The turning member of a robot motor's holding brake. It carries a friction ring on each side and is squeezed between two plates.
- Hub: 30 straight involute teeth, module 1.25, 20°, 40 mm outside, 34.4 at the root, teeth thinned by 0.08 mm. The disc must slide along it by itself.
- Friction rings: 49 to 59 mm in diameter, 1.5 thick, bonded on.
- Space between the plates: 5 mm with the brake on.
- Fixed shims around it leave a clear circle of 60.5 mm.
- Torque: 5.5 N m, both ways.
- Rock between disc and hub: 0.4° at most.
- 1,200 a year.

Two rings of 1.5 mm in a 5 mm space leave 2 mm for the disc. Its outside follows the rings at 59 mm, 0.75 mm clear of the shims.

The spline decides the rest. 5.5 N m at a pitch radius of 18.75 mm is 293 N, spread over 30 teeth: about 2 MPa on their flanks, so 2 mm of C45 is ample even if only a few teeth bear. What counts is play. I broach the spaces 0.04 mm wider than a full tooth; with the hub's 0.08 mm that makes 0.12 mm, or 0.37° of rock, and the disc still slides freely. A laser-cut spline would not hold that. These figures are for true involute flanks. The program draws each flank as three straight lines, which stand up to 0.025 mm into the space and would leave only about 0.065 mm of play, or 0.2°; so the broach must be ground to the involute, not to the drawn outline.

Tips and roots keep at least 0.24 mm of radial clearance, so the flanks do the centring. The blank is laser cut, then broached, tumbled and phosphated.

The part in build123d (millimetres):

```python
"""Brake disc."""

import functools
import math
from build123d import *

MODULE = 1.25
DISC_D = 59
DISC_T = 2
HUB_TEETH = 30
SPLINE_PLAY = 0.02


def tan(angle):
    return math.tan(math.radians(angle))


def polar(radius, angle):
    return radius * math.cos(math.radians(angle)), radius * math.sin(math.radians(angle))


def tooth_points(teeth, helix, thinning, root, tip, count=5, shift=0):
    """One flank of a 20 degree involute tooth about +x, from root to tip radius, as (radius, half angle)."""
    pitch = MODULE * teeth / 2 / math.cos(math.radians(helix))
    pressure = math.atan(tan(20) / math.cos(math.radians(helix)))
    base = pitch * math.cos(pressure)
    involute = lambda a: math.tan(a) - a
    half = lambda r: math.degrees((math.pi / 2 + 2 * shift * tan(20)) / teeth - thinning / 2 / pitch + involute(pressure) - involute(math.acos(min(base / r, 1))))
    start = max(base, root)
    return [(r, half(r)) for r in (start + (tip - start) * (k / (count - 1)) ** 1.5 for k in range(count))]


def spline_corners():
    """The broached inner spline of the brake disc, which slides on the hub's teeth."""
    pitch, step = MODULE * HUB_TEETH / 2, 360 / HUB_TEETH
    flank = tooth_points(HUB_TEETH, 0, -2 * SPLINE_PLAY, pitch - 0.9 * MODULE, pitch + 1.2 * MODULE, 4)
    return [polar(r, (k + 0.5) * step + side * a) for k in range(HUB_TEETH) for side in (-1, 1) for r, a in flank[::-side]]


@functools.cache
def make_brake_disc():
    with BuildPart() as disc:
        with BuildSketch():
            Circle(DISC_D / 2)
            Polygon(*spline_corners(), align=None, mode=Mode.SUBTRACT)
        extrude(amount=DISC_T)
    return disc.part


result = make_brake_disc()
```
